This part shuts a slicing machine's knife motor off from fat and splashes, and comes off for service. Origin: the motor's axis at the front plate's front face; x sideways, y up, z rearward.

- Front plate, 3 mm thick: sides at x ±50.7 up to y 36, then 45° slopes to a flat top at y 53.
- Two side walls, outer faces at x ±51, end at y 14. Each has an M3 thread at y 5, z 82.
- Two rods end at z 137.5, at (±19, 0), with M3 threads in their ends.
- A 6 mm adjusting shaft passes out at (0, 5). Its knob, 18 mm across and held by a set screw, begins at z 141.
- The housing has its own floor in front; water must not collect.
- Loads: knocks, and a hand leaning on it.
- 200 a year.

The front plate's shape leads to a hood with two sides, two slopes and a flat top, closed at the rear and open underneath. It is laser cut and bent from 1.5 mm 304, and the rear's four seams with the slopes and sides are welded. The four long bends stiffen it against a leaning hand, and the slopes shed what drips on them.

It is 105.6 mm wide and 66 mm high outside, which leaves 0.3 mm over the front plate's top and slopes, and 0.6 mm at its sides. Its 138 mm length starts 1 mm behind that plate's front face and ends 2 mm before the knob. Inside it measures 105.6 − 2 × 1.5 = 102.6 mm, and the housing's side walls measure 102 mm outside, so it has 0.3 mm of play a side. At 105 mm it would have none, and a hood bent slightly narrow would jam. The side screws draw it against the walls.

The sides reach down to y −11 and so lap the housing's walls by 25 mm. Splashes running down the outside cannot turn in over the walls' top edges.

Four M3 screws hold it: one in each side wall, and two through the rear into the rods, which also prop that face. An 8 mm hole clears the adjusting shaft; the knob does not pass it, and comes off before the cover.

The model, in CadQuery:

```python
"""Motor cover. Here z = 0 lies 43 mm in front of the front plate's front face; x and y are as in the brief."""

import math
import cadquery as cq

SIDES = (-1, 1)
CLEAR = {3: 3.4, 4: 4.5, 5: 5.5, 6: 6.6, 8: 9}


def tan(angle):
    return math.tan(math.radians(angle))


SKIN = 1.5
PEDESTAL_X = 51
HEAD_PLATE_Z = (43, 46)
COVER_PLAY = 0.3  # on each side wall, so that a hood bent slightly narrow still slides on; the slopes keep their gap to the front plate
COVER_X, COVER_Y, COVER_CHAMFER, COVER_Z = PEDESTAL_X + COVER_PLAY + SKIN, (-11, 55), 18 + COVER_PLAY, 182
GUIDE_RODS = [(s * 19, 0) for s in SIDES]
KNOB = (0, 5)
COVER_SCREWS = (5, 125)  # y and z, one in each side

RADIUS = SKIN  # inside the bends
BEND = RADIUS + SKIN  # outside the bends
GAP = 0.15  # left at the seams to weld


def arch(x, top, flat, low, inside=0):
    """Two sides, two slopes of 45 degrees and a flat top, from the right; moved in by inside."""
    x, top, flat = x - inside, top - inside, flat - inside * tan(22.5)
    half = [(x, low), (x, top - x + flat), (flat, top)]
    return half + [(-px, py) for px, py in half[::-1]]


z0, z1 = HEAD_PLATE_Z[0] + 1, COVER_Z
low, top = COVER_Y
flat = COVER_X - COVER_CHAMFER
seam = SKIN + GAP
bend_x, bend_y, bend_z = flat - BEND * tan(22.5), top - BEND, z1 - BEND


def hood(inside, radius):
    """The arch as a solid block with its four bends rounded."""
    return (
        cq.Workplane("XY", origin=(0, 0, z0))
        .polyline(arch(COVER_X, top, flat, low, inside))
        .close()
        .extrude(z1 - seam - z0)
        .edges("|Z and (not <Y)")
        .fillet(radius)
    )


# sides, slopes and top; the top and its two bends end lower, where the end flange is bent from it
cover = hood(0, BEND).cut(hood(SKIN, RADIUS))
relief = (
    cq.Workplane("XY", origin=(0, 0, bend_z))
    .polyline([
        (bend_x, bend_y),
        (bend_x + 2 * BEND, bend_y + 2 * BEND),
        (-bend_x - 2 * BEND, bend_y + 2 * BEND),
        (-bend_x, bend_y),
    ])
    .close()
    .extrude(2 * BEND)
)
cover = cover.cut(relief)

# end flange, with seams along the slopes and sides
drop = BEND - seam
end = (
    cq.Workplane("XY", origin=(0, 0, z1 - SKIN))
    .polyline(arch(COVER_X, top - drop, flat + drop, low, seam))
    .close()
    .extrude(SKIN)
)

# bend between the top and the end flange
c = math.sqrt(0.5)
bend = (
    cq.Workplane("YZ")
    .moveTo(bend_y + BEND, bend_z)
    .threePointArc((bend_y + BEND * c, bend_z + BEND * c), (bend_y, bend_z + BEND))
    .lineTo(bend_y, bend_z + RADIUS)
    .threePointArc((bend_y + RADIUS * c, bend_z + RADIUS * c), (bend_y + RADIUS, bend_z))
    .close()
    .extrude(bend_x, both=True)
)
cover = cover.union(bend).union(end)

# holes for the cover screws, the guide rods' screws and the knob
cover = (
    cover
    .cut(cq.Workplane("YZ").center(*COVER_SCREWS).circle(CLEAR[3] / 2).extrude(COVER_X + 1, both=True))
    .cut(cq.Workplane("XY", origin=(0, 0, z1)).pushPoints(GUIDE_RODS).circle(CLEAR[3] / 2).extrude(-2))
    .cut(cq.Workplane("XY", origin=(0, 0, z1)).center(*KNOB).circle(8 / 2).extrude(-2))
)

result = cover
```
